- Closes the near flank of a reach truck's rear body, and ties base, bulkhead and corner post together.
- Datum: x forward from the truck's rear datum line, y from its centre line, z from the floor.
- Base skirt: top edge at z 290, 12 thick, outer face at y 625. Behind x 215 it rounds the corner at radius 125, outside the post shell's line.
- Deck: 12 thick, fills the skirt, top face at z 290.
- Bulkhead: x 520 to 540, its edge at y 613, top at z 1,090.
- Corner post shell: starts at z 1,100. Its outer face is flat at y 613 back from x 260, turns in by 22 degrees near x 215, then rolls a further 50 degrees at radius 125.
- Console cheek: outer face at y 613, above z 1,090.
- A ledge for the driver's floor is welded inside at x 350, z 529 to 541. A person's step puts up to 1 kN on that floor.
- Nothing may stand past y 625.
- Painted, indoors. 300 a year.

One sheet can follow the post shell all the way round, so I cut it from 5 mm S235 and bend it: a 22 degree crease at radius 24, then a rolled corner at radius 130. Its inner face lies at y 613, flat against bulkhead and shell, and its outer face at 618 stays inside the skirt's 625.

It stands at z 290, on the skirt as far back as x 200 and from there on the deck, since the skirt takes the corner wider. It ends at the bulkhead's front face. Round the corner its top slopes from 1,275 at the post to 1,163 at the rear end. That laps the shell by 63 mm at least and gives a long edge to weld. The slope is cut square to the sheet and left sharp for that seam.

Ahead of the post the top sweeps down, with a 160 mm radius, to the bulkhead's 1,090. The other edges, which hands can meet, are broken by 0.3 mm.

The model, in build123d:

```python
"""Near panel, drawn in its place on the truck. The near side lies toward -y, so the brief's y values are negative here."""

import math
from functools import cache
from build123d import *

EDGE_BREAK = 0.3  # on cut edges that a hand or a hose meets; flat blanks, sawn ends and notches are dressed by hand at the bench
HALF_W = 625
DECK_Z = 290
PLATE = 12
INNER_W = HALF_W - PLATE
BOW_ANGLE = 18
BULK_X, BULK_T, BULK_TOP = 520, 20, 1090
BULK_FRONT = BULK_X + BULK_T
PANEL_T, CREASE_X, CREASE_R, CREASE_ANGLE, FACET_L, FACET_R = 5, 215, 24, 22, 85, 130
PANEL_REAR_Z, PANEL_PEAK, PANEL_SWEEP = 1163, (257, 1275), (310, 1140, 160)
CONSOLE_TOP = 1328
CUT = Mode.SUBTRACT


def outline(*corners):
    """A polygon; a corner (x, y, r) is rounded with r."""
    with BuildSketch() as shape:
        Polygon(*[c[:2] for c in corners], align=None)
        for c in corners:
            if len(c) > 2:
                fillet(shape.vertices().sort_by_distance((c[0], c[1], 0))[0], c[2])
    return shape.sketch


def inset(path, d):
    """The path that runs d to the right of this one."""
    ways = [(Vector(b[:2]) - Vector(a[:2])).normalized() for a, b in zip(path, path[1:])]
    out = []
    for corner, a, b in zip(path, [ways[0], *ways], [*ways, ways[-1]]):
        p = Vector(corner[:2]) + Vector(a.Y + b.Y, -a.X - b.X) * (d / (1 + a.dot(b)))
        out.append((p.X, p.Y, *[r + d * math.copysign(1, a.cross(b).Z) for r in corner[2:]]))
    return out


def strip(path, t):
    """The edge view of a bent sheet that lies to the right of the path."""
    return outline(*path, *reversed(inset(path, t)))


def onward(start, angle, length):
    return (start[0] + length * math.cos(math.radians(angle)), start[1] + length * math.sin(math.radians(angle)))


def edges_broken(blank, t, spared=None):
    """A piece of sheet t thick, chamfered on both faces along its outline and its openings, but for round holes and curves of the spared kind."""
    with BuildPart() as piece:
        add(blank)
        normals = {}
        for face in piece.faces():
            for edge in face.edges():
                normals.setdefault(edge, []).append(face.normal_at(edge @ 0.5))
        square = [edge for edge, ways in normals.items() if ways[0].dot(ways[-1]) < 0.5 and edge.geom_type != spared]
        chamfer([edge for edge in square if not edge.is_closed and abs(edge.length - t) > 0.05], EDGE_BREAK)
    return piece.part


CREASE = (CREASE_X, -INNER_W - PANEL_T)
FACET = onward(CREASE, 180 - CREASE_ANGLE, FACET_L)
PANEL_LINE = [(BULK_FRONT, CREASE[1]), (*CREASE, CREASE_R), (*FACET, FACET_R), onward(FACET, 90 + BOW_ANGLE, FACET_L)]


def side_panel(side):
    """The red flank: flat, a crease, then a rolled corner. Its top rises to a peak at the post and sweeps down to the bulkhead."""
    line = FilletPolyline((PANEL_PEAK[0], CREASE[1]), *[c[:2] for c in PANEL_LINE[1:]], radius=[CREASE_R, FACET_R])
    with BuildPart() as slope:  # cut square to the sheet all round the corner
        for t in (k / 32 for k in range(33)):
            way = line % t
            with BuildSketch(Plane(line @ t + Vector(0, 0, PANEL_PEAK[1] + t * (PANEL_REAR_Z - PANEL_PEAK[1])), x_dir=(-way.Y, way.X, 0), z_dir=way)):
                Rectangle(3 * PANEL_T, 200, align=(Align.CENTER, Align.MIN))
        loft()
    with BuildPart() as flank:
        with BuildSketch(Plane.XY.offset(DECK_Z)):
            add(strip(PANEL_LINE, PANEL_T))
        extrude(amount=PANEL_PEAK[1] - DECK_Z + 20)
        add(slope.part, mode=CUT)
        with BuildSketch(Plane.XZ):
            add(outline(PANEL_PEAK, PANEL_SWEEP, (BULK_FRONT, BULK_TOP), (BULK_FRONT, CONSOLE_TOP), (PANEL_PEAK[0], CONSOLE_TOP)))
        extrude(amount=HALF_W, mode=CUT)
        if side > 0:
            mirror(about=Plane.XZ, mode=Mode.REPLACE)
    return flank.part


@cache
def make_near_panel():
    return edges_broken(side_panel(-1), PANEL_T, GeomType.BSPLINE)  # the slope round the corner carries the weld to the post shell


result = make_near_panel()
```
